One end of a ball valve's body is open for assembly; this piece closes it and holds a seat. x runs along the pipe from the ball's centre.

- Body: 69 mm seal bore from x = 18 to 26, then an inside trapezoid thread of 3 mm pitch, 70.6 mm at its crests and 74 mm at its roots, to the body's end at x = 41.5.
- Seat: 50.3 mm outside, 38.5 mm bore, back at x = 25.5, pushed by a 45 x 3 O-ring.
- Pipe connector: flat flange at x = 43, sealed by another 45 x 3 ring.
- Bought O-ring to the body: 63 x 3.5.
- Key: the valve's handle, with a 40.6 mm hub and two notches 5.3 mm wide and 5 mm deep.
- It must hold 3.85 kN (10.3 bar on the 69 mm bore) with the connector removed, and move 1.5 mm inward to take up wear.
- Passage at least 38 mm; 100,000 a year.

The 3.85 kN rules out a push-in ring, so the carrier screws into the body. Nearly three turns engage, at about 3 MPa in shear.

It is moulded in PVC-U. Two halves form the thread and the outer groove, and a core draws from each face. The groove is then skimmed, so that no seam crosses the seal. Its floor is 63.4 mm across, which leaves 2.8 mm for the 3.5 mm ring: 20% squeeze. The groove lies on the ball's side of the thread and keeps pressure off the body's threaded wall.

The outer face stands 1.5 mm proud of the body. The connector therefore still bears on the carrier after half a turn of adjustment.

Two 5 mm dogs stand in the mouth for the handle's hub. They reach in only as far as the 38 mm throat, so the passage stays clear. Eight pockets core the outer face between webs.

The part in CadQuery (millimetres):

```python
"""Seal carrier."""

import math
import cadquery as cq

DRAFT = 1
CORE_DRAFT = 0.6
PLAY = 0.3  # on the diameter of what turns or slides, on the radius of the threads
FLANK = 15
CARRIER_THREAD, CARRIER_START, CARRIER_TURNS = (35, 1.7, 3), 32.5, 3
BODY_END = 43  # union faces of the body's closed end and of the carrier
TAKE_UP = 1.5  # the carrier stands this far proud of the body, so that connector and nut follow it as the seats are set
PORT_R = 19.25
WALL_X = 20
SEAL_BORE_R = 34.5
SEAL_BORE_TO = 26
LEAD_IN = 2.2
CHAMFER = 0.5  # on the carrier's nose and the step up to its thread
WEBS, WEB, POCKET_R, POCKET_KNEE = 8, 2.5, 26.9, 31.5  # cored pockets of both union faces
CARRIER_POCKET = (28.5, 28.6, 30.2, 31.6)
DOG, DOG_LONG = 5, 5
FACE_RING, FACE_GROOVE, BACK_DEEP, UNION_DEEP = (45, 3), 3.6, 2.2, 2.35
FACE_GRIP = 0.3  # the outer wall of each face groove is this much tighter than its ring, and keeps it in
CARRIER_GROOVE = 4.2
CARRIER_ROOT_R = 31.7
CARRIER_RING_X = 24
BALL_BORE_R = 19
SEAT_BACK = 25.5
SEAT_FLOAT = 0.2  # the seat rides on its backing ring, this far off the recess floor
SPLIT_DRAFT = 3
NUT_R = 50
HUB_R = 20.3
RECESS_X = SEAT_BACK + SEAT_FLOAT
FACE_GROOVE_R = FACE_RING[0] / 2 + FACE_RING[1] - FACE_GRIP
NOSE_R = SEAL_BORE_R - PLAY / 2


def slope(run, angle=DRAFT):
    return run * math.tan(math.radians(angle))


def turned(*outline):
    """A round body from its section: points (x, radius)."""
    return cq.Workplane("XY").polyline(outline).close().revolve(360, (0, 0, 0), (1, 0, 0))


def thread(size, start, turns, play=0):
    """A right-hand ridge round X that starts toward +Y; with play, the groove that it runs in."""
    root, deep, pitch = size
    flank = [(pitch / 4 + play / 2 - slope(high - deep / 2, FLANK), root + high) for high in (-0.1, deep + play)]
    helix = cq.Wire.makeHelix(pitch, pitch / 2, root, dir=cq.Vector(1, 0, 0))
    half_turn = (
        cq.Workplane("XZ")
        .polyline(flank + [(-x, r) for x, r in flank[::-1]])
        .close()
        .sweep(helix, isFrenet=True)
        .val()
    )
    return cq.Workplane("XY").newObject(
        [
            half_turn.moved(cq.Location((start + half * pitch / 2, 0, 0), (1, 0, 0), 180 * half - 90))
            for half in range(round(2 * turns))
        ]
    )


def port(throat_x, throat_r):
    """What the body's end wall and the carrier share: seat recess, backing groove, waterway and union groove."""
    inner, outer = FACE_GROOVE_R - FACE_GROOVE, FACE_GROOVE_R
    back_x, union_x = RECESS_X + BACK_DEEP, BODY_END - UNION_DEEP
    room = turned(
        (WALL_X, 0), (WALL_X, outer + slope(back_x - WALL_X, CORE_DRAFT)), (back_x, outer), (back_x, inner), (RECESS_X, inner),
        (RECESS_X, PORT_R), (throat_x, throat_r), (BODY_END, throat_r + slope(BODY_END - throat_x, CORE_DRAFT)), (BODY_END, 0),
    )
    return room.union(turned((BODY_END, inner), (union_x, inner), (union_x, outer), (BODY_END, outer)))


def pockets(floor_x, floor_in, floor_out, outer):
    """Cored pockets between radial webs in a union face."""
    deep, narrow = BODY_END - floor_x, slope(BODY_END - POCKET_KNEE)
    room = turned(
        (BODY_END, POCKET_R), (POCKET_KNEE, POCKET_R + narrow), (floor_x, floor_in),
        (floor_x, floor_out), (POCKET_KNEE, outer - narrow), (BODY_END, outer),
    )
    webs = (
        cq.Workplane("YZ", origin=(floor_x, 0, 0))
        .polarArray(floor_out, 180 / WEBS, 360, WEBS)
        .rect(floor_out, WEB + 2 * slope(deep))
        .extrude(deep, taper=DRAFT)
    )
    return room.cut(webs)


def carrier_groove(stock=0):
    """The groove for the carrier's O-ring; as moulded, it has stock on its floor and flanks."""
    floor, floor_r = CARRIER_GROOVE / 2 - stock, CARRIER_ROOT_R + stock
    mouth = floor + slope(NOSE_R - floor_r, SPLIT_DRAFT)
    return [(CARRIER_RING_X + x, r) for x, r in ((-mouth, NOSE_R), (-floor, floor_r), (floor, floor_r), (mouth, NOSE_R))]


root_r, step_x = CARRIER_THREAD[0], SEAL_BORE_TO + LEAD_IN + TAKE_UP
carrier = (
    turned(
        (WALL_X, 0), (WALL_X, NOSE_R - CHAMFER), (WALL_X + CHAMFER, NOSE_R), *carrier_groove(), (step_x, NOSE_R),
        (step_x + CHAMFER, root_r), (BODY_END, root_r), (BODY_END, 0),
    )
    .union(thread(CARRIER_THREAD, CARRIER_START, CARRIER_TURNS))
    .cut(port(BODY_END - DOG_LONG, BALL_BORE_R))
    .cut(pockets(*CARRIER_POCKET))
)

# the mouth for the handle's hub, and its two dogs
mouth = (
    cq.Workplane("YZ", origin=(BODY_END - DOG_LONG, 0, 0))
    .placeSketch(cq.Sketch().circle(HUB_R + PLAY / 2).rect(2 * NUT_R, DOG, mode="s"))
    .extrude(DOG_LONG, taper=-CORE_DRAFT)
)
carrier = carrier.cut(mouth)

result = carrier
```
